Eight mandolin strings, 60 N each, end at the tail and need an anchor there. Take the top's upper face at the middle of the tail as datum. The outside of the tail is flat for 7 mm each side, then curves at 111.2 mm radius.

The strings' loops hang on four pins with 3 mm spigots, riveted into the anchor 8 mm down, at 5.8 and 17.4 mm either side. Holes in the tail, 5.4 mm wide and 1.2 mm deep, take the rivets' upset heads. From there the strings run up, turn over the edge and leave almost level toward the bridge, without touching the top or its binding. Three 2.5 mm wood screws reach a block behind: 13 mm left and right at 17 mm down, and on the centre line at 25 mm. The load is constant for years, hands rest on the piece, and it shows. 300 are needed annually.

The strings pull 480 N up on the pins and press 480 N down on the lip, so one sheet joining the two balances them. I use C260 brass, 1.52 mm thick, ductile enough to be pressed with its lip and the tail's curve together. It is laser-cut flat first and pierced after pressing, so the holes keep their places.

The lip bends over the edge with a 2 mm inside radius and stays 2 mm above the top. The strings turn on its rounded outside, 3.5 mm up. The downward force acts about 2.8 mm inside the sheet's middle, which bends a section 48 mm wide: 480 × 2.8 / 18.5 = 73 MPa. Soft brass yields near that, but pressing hardens the bend.

Below the lip, the plate is a shield running to a rounded tip 31 mm down, 6 mm past the lowest screw. Holes are 3.1 mm for the pins and 2.7 mm for the screws, which mainly stop the plate from tipping.

Square edges and corners would scratch a resting hand. So the lip's two free corners are cut to a 1 mm radius in the flat sheet, and all outer edges are rounded to 0.3 mm on an abrasive wheel after piercing. The inner edges lie against the tail or face the top, 2 mm under the lip, and are only deburred.

The model, in FreeCAD:

```python
"""Tailpiece. z is up and -y points out of the tail; the top's upper face at the middle of the tail is at (0, -111.2, 29)."""

from math import cos, radians, sin

import FreeCAD as App
import Part
from FreeCAD import Vector

TAIL, TAIL_FLAT = 110, 7  # from the origin to the back of the end cap, and the straight before the bend
BEND = 14  # angle
RISE = 29  # from the origin up to the top's face
CAP_T = 1.2  # the end cap, the tail's outer layer
TAILPIECE_W, TAILPIECE_T, LIP_R, LIP_W = 48, 1.52, 2, 4.4
TAILPIECE_H, TAIL_SCREWS = 31, [(-13, 17), (13, 17), (0, 25)]  # across and down
LIP_CORNER_R, EDGE_R = 1, 0.3  # the lip's free corners and all outer edges, for resting hands
TAIL_HOLE = 2.7
PIN_DROP = 8
PIN_HOLE = 3.1
COURSE_BRIDGE = 11.6
COURSES = [k - 1.5 for k in range(4)]
PIN_SPOTS = [(c * COURSE_BRIDGE, PIN_DROP) for c in COURSES]
FAR = 400  # reach of the trimming solids, past every piece
CAP_R = TAIL + CAP_T  # the end cap's bends, centred 7 mm to either side of the origin


def on_rim(length, z=0):
    """A place on the profile, and the direction outward there. A negative length lies on the bass side."""
    side = -1 if length < 0 else 1
    a = max(abs(length) - TAIL_FLAT, 0) / CAP_R
    x = min(abs(length), TAIL_FLAT) + CAP_R * sin(a)
    return Vector(side * x, -CAP_R * cos(a), z), Vector(side * sin(a), -cos(a), 0)


def tail_places(spots):
    """Places on the end cap, from sizes across and down from the top's face."""
    return [on_rim(across, RISE - down) for across, down in spots]


def lip():
    """The tailpiece's section (outward from the cap, up from the top's face), where the bend begins."""

    def at(out, up):
        return Vector(TAIL_FLAT, -CAP_R - out, RISE + up)

    def on_bend(r):
        return at(-LIP_R + r * cos(radians(45)), r * sin(radians(45)))

    outer_r = LIP_R + TAILPIECE_T
    low = -TAILPIECE_H - 1  # left long, and trimmed to the tip
    end = -2 * LIP_W  # left long, and trimmed with its corners
    edges = [
        Part.LineSegment(at(0, low), at(TAILPIECE_T, low)),
        Part.LineSegment(at(TAILPIECE_T, low), at(TAILPIECE_T, 0)),
        Part.Arc(at(TAILPIECE_T, 0), on_bend(outer_r), at(-LIP_R, outer_r)),
        Part.LineSegment(at(-LIP_R, outer_r), at(end, outer_r)),
        Part.LineSegment(at(end, outer_r), at(end, LIP_R)),
        Part.LineSegment(at(end, LIP_R), at(-LIP_R, LIP_R)),
        Part.Arc(at(-LIP_R, LIP_R), on_bend(LIP_R), at(0, 0)),
        Part.LineSegment(at(0, 0), at(0, low)),
    ]
    return Part.Face(Part.Wire([e.toShape() for e in edges]))


def tailpiece_outline():  # a shield under the lip
    half = TAILPIECE_W / 2
    top, bottom = RISE + PIN_DROP, RISE - TAILPIECE_H
    a, b = Vector(-half, 0, top), Vector(half, 0, top)
    c, d = Vector(half, 0, bottom + half), Vector(-half, 0, bottom + half)
    edges = [
        Part.LineSegment(a, b),
        Part.LineSegment(b, c),  # the sides run smoothly into the tip
        Part.Arc(c, Vector(0, 0, bottom), d),
        Part.LineSegment(d, a),
    ]
    return Part.Face(Part.Wire([e.toShape() for e in edges]))


def tailpiece_trim():
    """What the bent sheet is trimmed to: the outline, and the lip's free edge with its rounded corners."""
    edge = CAP_R + TAILPIECE_T - LIP_W
    a, b = Vector(-TAIL_FLAT, -edge, -FAR), Vector(TAIL_FLAT, -edge, -FAR)
    c, d = Vector(TAIL_FLAT, edge, -FAR), Vector(-TAIL_FLAT, edge, -FAR)
    slot = [
        Part.LineSegment(a, b),
        Part.Arc(b, Vector(TAIL_FLAT + edge, 0, -FAR), c),
        Part.LineSegment(c, d),
        Part.Arc(d, Vector(-TAIL_FLAT - edge, 0, -FAR), a),
    ]
    inside = Part.Face(Part.Wire([e.toShape() for e in slot])).extrude(Vector(0, 0, 2 * FAR))
    trim = tailpiece_outline().extrude(Vector(0, -FAR, 0)).cut(inside)
    back = max(e.CenterOfMass.y for e in trim.Edges)
    corners = [e for e in trim.Edges if e.CenterOfMass.y > back - 1e-4]
    return trim.makeFillet(LIP_CORNER_R, corners)


bend = lip().revolve(Vector(TAIL_FLAT, 0, 0), Vector(0, 0, 1), BEND)
plate = (
    lip()
    .extrude(Vector(-2 * TAIL_FLAT, 0, 0))
    .fuse(bend)
    .fuse(bend.mirror(Vector(0, 0, 0), Vector(1, 0, 0)))
    .removeSplitter()
    .common(tailpiece_trim())
)
front = min(plate.Faces, key=lambda f: f.CenterOfMass.y)
tip = min(front.Edges, key=lambda e: e.CenterOfMass.z)
plate = plate.makeFillet(EDGE_R, [tip])  # from the tip it follows the smooth outer edge all round
for spots, hole in [(TAIL_SCREWS, TAIL_HOLE), (PIN_SPOTS, PIN_HOLE)]:
    for place, outward in tail_places(spots):
        start = place - outward * (2 * TAILPIECE_T)
        plate = plate.cut(Part.makeCylinder(hole / 2, 4 * TAILPIECE_T, start, outward))

result = plate
Part.show(result)
```
